The mapping camera in our drone looks straight down through a round hole in the belly hatch. The hole is 50 mm across, in plastic sheet 0.9 thick, which is almost level there but lies 1 higher at the hole's front edge. Close it so that the camera sees through and dust, spray and stones stay out.

The camera's lens is 58 across, and its front stands 29 above the hatch's outer face, on the hole's axis. The window may not stand out below the hatch, which slides over grass when it is laid down.

Air pressure at 110 km/h is 0.57 kPa, about 1 N on the window. The temperature ranges from -40 to 60 °C. Scratched ones will be replaced, so keep it cheap. We use 150 a year, plus spares.

The picture passes through this piece, so it should be flat, clear and of even thickness. Cast sheet has that already, and a laser cuts a disc from acrylic without touching its faces. Glass would scratch less, but it breaks when a stone hits it and weighs about twice as much.

The disc is 49.8 across, 0.1 smaller than the hole all round for glue. The hatch is only 0.9 thick, too little edge to hold a window by itself. At 2 thick, and set 0.7 in at its middle, the disc stands up to 1.8 above the sheet inside, and that step takes a fillet of glue. A flat disc doesn't follow the hatch, though: level and set 0.3 in, it would stand about 0.7 below the outer face at the front edge. So it is glued in tilted by 1.1°, front edge up, and a block with a sloping top holds it so while the glue sets. The tilt lifts its front edge by 0.5 and lowers its rear edge by as much, so both lie about 0.2 inside the outer face. So slight a tilt of an even sheet doesn't harm the picture. The air's 1 N is no load for disc or glue.

CAD program (build123d, mm):

```python
"""Camera window."""

from build123d import *

PLAY = 0.1  # on each side of a slot or a glued edge
WINDOW_D = 50


def holes(places, d):
    return [Pos(x, y) * Face(Wire.make_circle(d / 2)) for x, y in places]


WINDOW_T = 2  # glued in tilted by 1.1 degrees, front edge up, and 0.7 inside the hatch's outer face at its middle
outline = holes([(0, 0)], WINDOW_D - 2 * PLAY)[0]
cuts = []
thickness = WINDOW_T
lugs = ()

with BuildPart() as part:
    with BuildSketch():
        add([outline, *lugs])
        for cut in cuts:
            add(cut, mode=Mode.SUBTRACT)
    extrude(amount=thickness / 2, both=True)

result = part.part
```
